A driverless forklift needs ballast in the rear corner beside its oil pump: at least 80 kg from two equal pieces, one on the other, so 200 pieces a year. Measured from the load axle (x), the centre line (y) and the floor (z), they stand on a floor plate at z 100 under a deck at z 470, between a rib's face at y 242 and a skirt whose inside is an arc of radius 1,477 about the axle's middle, a short flat turned 20°, and a corner of radius 124 into a side at y 606. The pump reaches back to x 1,308 between y 325 and 425, a lead's grommet in the rib to x 1,325, and cables run at up to x 1,278 from y 410 to 560. The lower piece is welded to the floor plate and the upper one to the lower, before the deck goes on.

Only mass far behind the axle counts here, so each piece is a solid slab that fills the corner. It is flame-cut from S235 plate; a casting would need a pattern for 200 simple blocks a year.

The slab is 180 mm thick, so two take 360 of the 370 mm under the deck. Its outer edge follows the skirt 2 mm inside it, and its inner edge stands 3 mm off the rib. The front edge lies at x 1,335, which leaves 27 mm behind the pump and 10 mm behind the grommet. Outboard of y 465 only the cables are in the way, so there it steps forward to x 1,290 and gains metal.

The outline has about 31,700 mm², which gives 31,700 × 180 × 7.85e-6 = 45 kg a slab, or 90 kg for the pair.

The model, in build123d:

```python
"""Far counterweight; x and y are measured as in the brief, and z = 0 is the slab's underside."""

from math import cos, radians, sin
from build123d import *

SIDE = 617
REAR_R = 1488
CORNER_R = 135
REAR_ANGLE = 20
BULKHEAD_X, BULKHEAD_T = 908, 20
BAY_X = BULKHEAD_X + BULKHEAD_T
SKIRT_T = 15
SKIRT_PROUD = 4
RIB_Y = 217
RIB_T = 25
WEIGHT_X, WEIGHT_Y, WEIGHT_T = 1290, 410, 180  # two counterweights stand in each rear corner; the far ones reach to the rib


def outline(*corners):
    """A face through corners (x, y), rounded where a radius follows."""
    turn = sum(a[0] * b[1] - b[0] * a[1] for a, b in zip(corners, corners[1:] + corners[:1]))
    with BuildSketch() as face:
        Polygon(*[c[:2] for c in (corners if turn > 0 else corners[::-1])], align=None)
        for c in corners:
            if len(c) > 2:
                fillet(face.vertices().sort_by_distance((c[0], c[1], 0))[0], c[2])
    return face.sketch


def plan(inset, x0):
    """The body's outline from above, inset from its outer face."""
    y, r = SIDE - inset, REAR_R - inset
    x = (r - y * sin(radians(REAR_ANGLE))) / cos(radians(REAR_ANGLE))
    return [(x0, -y), (x, -y, CORNER_R - inset), (r / cos(radians(REAR_ANGLE)), 0, r), (x, y, CORNER_R - inset), (x0, y)]


inner = RIB_Y + RIB_T + 3

with BuildPart() as slab:
    with BuildSketch():
        add(outline(*plan(SKIRT_T - SKIRT_PROUD + 2, BAY_X)))
        add(outline((WEIGHT_X, SIDE), (WEIGHT_X, WEIGHT_Y + 55, 10), (WEIGHT_X + 45, WEIGHT_Y + 45, 10), (WEIGHT_X + 45, inner, 10), (REAR_R, inner), (REAR_R, SIDE)), mode=Mode.INTERSECT)
    extrude(amount=WEIGHT_T)

result = slab.part
```
